- Floor of a motion machine's housing; carries drive and electrics. 200 a year, indoors.
- Datum: middle of the front edge; x rearward, y sideways, mm.
- M4 screws from below: thrust block (54, ±20), cover pillars (127, ±121), earth stud (166, −58).
- Motor studs M4: x 120 and 138, y ±38. The motor must slide back 10.
- Self-clinching M3 standoffs, in 4.2 mm holes: x 29 and 101, y 47 and 131; x 36.5 and 136.5, y −104 and −64.
- Cable clip, M4: (162, −69). Bottom panel, M3: (16, ±60), (164, ±78).
- Limit switch screws, x 29.3 and 38.8, y −5.6, with 5 mm washers, shift 1.25 sideways and are set from below.
- On top: 25 mm frame tubes at y ±92, ending at x 20, or 23 with their plugs; 25 mm bumper tubes at y ±152, turning 80° at radius 100 about (112, ±52), then straight for 28.
- Mains inlet plate at x 180 to 182; the plug enters behind it, between y ±40.
- Load: 850 N screw thrust, lengthwise.

Everything here stands on one plane, so the chassis is a flat plate, laser-cut from 3 mm S235 without a fold. Steel lets the tubes and the inlet plate be welded on, and gives the earth stud a sound contact, provided that the plate is masked from the powder coat under the stud's toothed washer.

- **Outline:** 306 mm wide and 213 mm long, with rear corners of 101 mm radius. Along the sides and round the corners the edge runs 1 mm outside the bumpers' centreline, so each tube has metal under it. Over the tubes' last 14 mm the centreline passes the edge, by 2.3 mm at the tip, which leaves the weld a gap of 0.2 mm to fill.
- **Bay:** an 80 mm wide notch from x = 186 lets the mains plug in.
- **Motor:** four slots, 10 mm between end centres, let it back out of its coupling.
- **Limit switch:** two cross slots, 6 mm wide and 8 mm long, give the washers room wherever the switch is set.
- **Thrust:** if two M4 screws took all 850 N, each would press 425 N on 4 × 3 mm, or 35 MPa.

The holes for clip and bottom panel are tapped in the plate, which saves loose nuts.

The model, in CadQuery:

```python
"""Chassis. Carries drive, supply and board.

The underside lies on z = 0 and the front edge at x = 206; the brief counts x from that edge.
"""

import cadquery as cq

CLEAR = {2: 2.4, 3: 3.4, 4: 4.5, 5: 5.3, 6: 6.4}  # clearance holes by thread
WASHER = {2: (5, 2.2, 0.3), 4: (9, 4.3, 0.8)}  # ISO 7089: outside, bore and thickness
THIN_SHEET = 2
THICK_SHEET = 3
FRONT_X = 206  # where the housing begins
CORNER_X, CORNER_Y = 318, 52  # centre of the housing's round corners
CHASSIS_HALF = 153
BAY_X = 392
INLET_HALF = 42
TRAY_SCREWS = [(x, side * y) for x, y in ((222, 60), (370, 78)) for side in (-1, 1)]
RECESS_X = 333
RECESS_Y = 121
RAIL_END = 252
THRUST_BLOCK_T = 16
BLOCK_SCREW_Y = 20
SLIDER_SEAT = 21
TRIP_PROUD = 1.2
MOTOR_X = 316
MOUNTS, MOTOR_SLIDE = [(MOTOR_X + x, side * 38) for x in (10, 28) for side in (-1, 1)], 10
SWITCH_CLICK, SWITCH_OVERTRAVEL = 14.8, 0.6  # a limit switch opens with its roller's crown this far from its holes, give or take 0.8, and is set to go on by 0.6
SWITCH_SET = 1
SWITCH_X, SWITCH_SCREWS = (-354.5, 240), 9.5
SWITCH_Y = SWITCH_CLICK - SWITCH_OVERTRAVEL - (SLIDER_SEAT - TRIP_PROUD)
SUPPLY_AT = (292.5, -84)
SUPPLY_PITCH = (100, 40)
CLIP_AT = (368, -69)
BOARD_AT = (271, 89)
BOARD_PITCH = (72, 84)
STANDOFF_HOLE = 4.2
EARTH_AT = (372, -58)


def grid(centre, pitch):
    return [(centre[0] + i * pitch[0] / 2, centre[1] + j * pitch[1] / 2) for i in (-1, 1) for j in (-1, 1)]


THRUST_SCREWS = [(RAIL_END + THRUST_BLOCK_T / 2, side * BLOCK_SCREW_Y) for side in (-1, 1)]
PILLARS = [(RECESS_X, side * RECESS_Y) for side in (-1, 1)]
UNDER_CHASSIS = [*THRUST_SCREWS, *PILLARS, EARTH_AT]  # M4 screws that come from below
STANDOFFS = grid(BOARD_AT, BOARD_PITCH) + grid(SUPPLY_AT, SUPPLY_PITCH)
UNDER_RAIL = [(x + side * SWITCH_SCREWS / 2, SWITCH_Y) for x in SWITCH_X for side in (-1, 1)]


def housing_plan(half, notch):
    """The housing seen from above, at a half width; notch is the x at which the inlet's bay begins."""
    length = CORNER_X + half - CORNER_Y - FRONT_X
    bay = cq.Sketch().rect(half, 2 * INLET_HALF - 2 * THIN_SHEET).vertices().fillet(6).reset()
    return (
        cq.Sketch()
        .push([(FRONT_X + length / 2, 0)])
        .rect(length, 2 * half)
        .reset()
        .vertices(">X")
        .fillet(half - CORNER_Y)
        .reset()
        .push([(notch + half / 2, 0)])
        .face(bay, mode="s")
        .reset()
    )


chassis = cq.Workplane("XY").placeSketch(housing_plan(CHASSIS_HALF, notch=BAY_X)).extrude(THICK_SHEET)
for d, holes in ((CLEAR[4], UNDER_CHASSIS), (3, TRAY_SCREWS), (4, [CLIP_AT]), (STANDOFF_HOLE, STANDOFFS)):
    chassis = chassis.cut(cq.Workplane("XY").pushPoints(holes).circle(d / 2).extrude(THICK_SHEET))

# the motor slides back in these slots, out of its coupling
motor_slots = (
    cq.Workplane("XY")
    .pushPoints([(x + MOTOR_SLIDE / 2, y) for x, y in MOUNTS])
    .slot2D(MOTOR_SLIDE + CLEAR[4], CLEAR[4])
    .extrude(THICK_SHEET)
)
# room for the limit switch's screws, wherever it is set
switch_slots = (
    cq.Workplane("XY")
    .pushPoints(UNDER_RAIL[2:])
    .slot2D(2 * SWITCH_SET + WASHER[2][0] + 1, WASHER[2][0] + 1, 90)
    .extrude(THICK_SHEET)
)
chassis = chassis.cut(motor_slots).cut(switch_slots)

result = chassis
```
